- Face of a 2U rack power supply, 483 × 88 mm; 1,000 a year.
- Datum: x from the middle, y back from the face, z from the lower edge (mm).
- Rack: M6 holes at x ±232.55, z 21.8 and 66.2. Up to 7.5 kg hangs behind, centred 120 mm back.
- Case: flanges at y 5, with clearance holes for M4 at x ±207, z 24.5, 52, 70.
- Cover: 1.5 mm sheet, underside z 85, slides forward to y 2.5.
- Window pane: 84 × 28 × 2, corner radius 2.5, centred at z 60.
- Meter board: M3 at x ±104, z 49.5 and 70.5. Switch: M3 at x ±12.5, z 24.5.
- Button: 14.7 diameter, at x 0, z 24.5.
- Potentiometer: M7 bush at x -40, z 24.5; locating tab, 2.4 wide, at x -32.2.
- Trim strips, 0.5 thick, full width, hide the fixings: z 11.2 to 36.3 and 45.2 to 75.3.

Three features run the whole width: two recesses for the trim and a groove for the cover. That calls for an extrusion. One 6063-T6 section, 5 mm thick, brings all three, and only the openings and the pane's rebate are milled before powder coating.

The recesses are 1 mm deep, so the 0.5 mm trim lies below the ribs and is protected. They leave 4 mm of metal, enough for a 2 mm rebate for the pane with a 2 mm ledge behind it. The pane overlaps the ledge by 1.5 mm for the bond, and the corners are round for the cutter.

The groove is 2.2 mm high and 3 mm deep. A 1.5 mm chamfer on its lower lip leads the cover in.

The rack slots are 12 × 7 mm and centred at x ±230.5; their straight part still reaches the holes at 232.55. Studs and posts are clinched into 4 and 4.2 mm holes, with their heads flush under the trim. These holes and their rims are masked from the powder: a coat of 0.08 mm a side would narrow them to 3.84 and 4.04 mm, and insulate the studs, which earth the panel. A 3 mm hole beside the 7.3 mm one takes the potentiometer's tab and stops its body from turning.

The part in CadQuery (millimetres):

```python
"""Front panel."""

import cadquery as cq

PANEL_W, PANEL_H, PANEL_T, RIB = 483, 88, 5, 1
LOWER_BAND, UPPER_BAND = (11, 36.5), (45, 75.5)
GROOVE_W, GROOVE_DEEP, LEAD_IN = 2.2, 3, 1.5  # takes the cover's front edge
RACK_Z = 44.45
SLOT_L, SLOT_W, SLOT_X = 12, 7, 230.5  # for M6, and they span the rack's holes at x ±232.55
SLOTS = [(s * SLOT_X, PANEL_H / 2 + k * RACK_Z / 2) for k in (-1, 1) for s in (-1, 1)]
VIEW_Z = 60
PANE_W, PANE_H, PANE_T, PANE_R, PANE_GAP, LEDGE = 84, 28, 2, 2.5, 0.2, 1.5  # the pane's rim lies on the ledge, under the trim
CONTROL_Z, KNOB_X = 24.5, -40
BUTTON_HOLE = 15.5
POT_HOLE = 7.3
POT_TAB = 7.8
POT_TAB_HOLE = 3
SWITCH_SCREWS = [(-12.5, CONTROL_Z), (12.5, CONTROL_Z)]
CASE_W = 430
CASE_H = 85
COVER_T = 1.5  # the cover's sheet
FLANGE_X = CASE_W / 2 - 8
PANEL_STUDS = [(s * FLANGE_X, z) for s in (-1, 1) for z in (CONTROL_Z, 52, 70)]  # nutted from inside, on toothed washers that earth the panel
POST_HOLE = 4.2
METER_Z = VIEW_Z
METER_HOLES = [(a * 104, b * 10.5) for a in (-1, 1) for b in (-1, 1)]
PANEL_POSTS = [(x, METER_Z + z) for x, z in METER_HOLES] + SWITCH_SCREWS


def panel_section():
    groove_low = CASE_H + COVER_T / 2 - GROOVE_W / 2
    groove_high = groove_low + GROOVE_W
    points = [
        (0, 0),
        (PANEL_T, 0),
        (PANEL_T, groove_low - LEAD_IN),  # the groove's lower lip
        (PANEL_T - LEAD_IN, groove_low),
        (PANEL_T - GROOVE_DEEP, groove_low),
        (PANEL_T - GROOVE_DEEP, groove_high),
        (PANEL_T, groove_high),
        (PANEL_T, PANEL_H),
        (0, PANEL_H),
    ]
    for low, high in (UPPER_BAND, LOWER_BAND):
        points += [(0, high), (RIB, high), (RIB, low), (0, low)]
    return points


def rounded_block(width, height, depth):
    return (
        cq.Workplane("XZ", origin=(0, RIB, VIEW_Z))
        .rect(width, height)
        .extrude(-depth)
        .edges("|Y")
        .fillet(PANE_R)
    )


field = cq.Workplane("XZ", origin=(0, RIB, 0))
panel = (
    cq.Workplane("YZ", origin=(-PANEL_W / 2, 0, 0))
    .polyline(panel_section())
    .close()
    .extrude(PANEL_W)
    .edges("|X and <Y")
    .fillet(0.4)
)
panel = (
    panel.copyWorkplane(field)
    .pushPoints(SLOTS)
    .slot2D(SLOT_L, SLOT_W)
    .cutBlind(-PANEL_T)
    .cut(rounded_block(PANE_W - 2 * LEDGE, PANE_H - 2 * LEDGE, PANEL_T))
    .cut(rounded_block(PANE_W + 2 * PANE_GAP, PANE_H + 2 * PANE_GAP, PANE_T))
)
for d, places in (
    (BUTTON_HOLE, [(0, CONTROL_Z)]),
    (POT_HOLE, [(KNOB_X, CONTROL_Z)]),
    (POT_TAB_HOLE, [(KNOB_X + POT_TAB, CONTROL_Z)]),
    (POST_HOLE, PANEL_POSTS),
    (4, PANEL_STUDS),
):
    panel = panel.copyWorkplane(field).pushPoints(places).hole(d)

result = panel
```
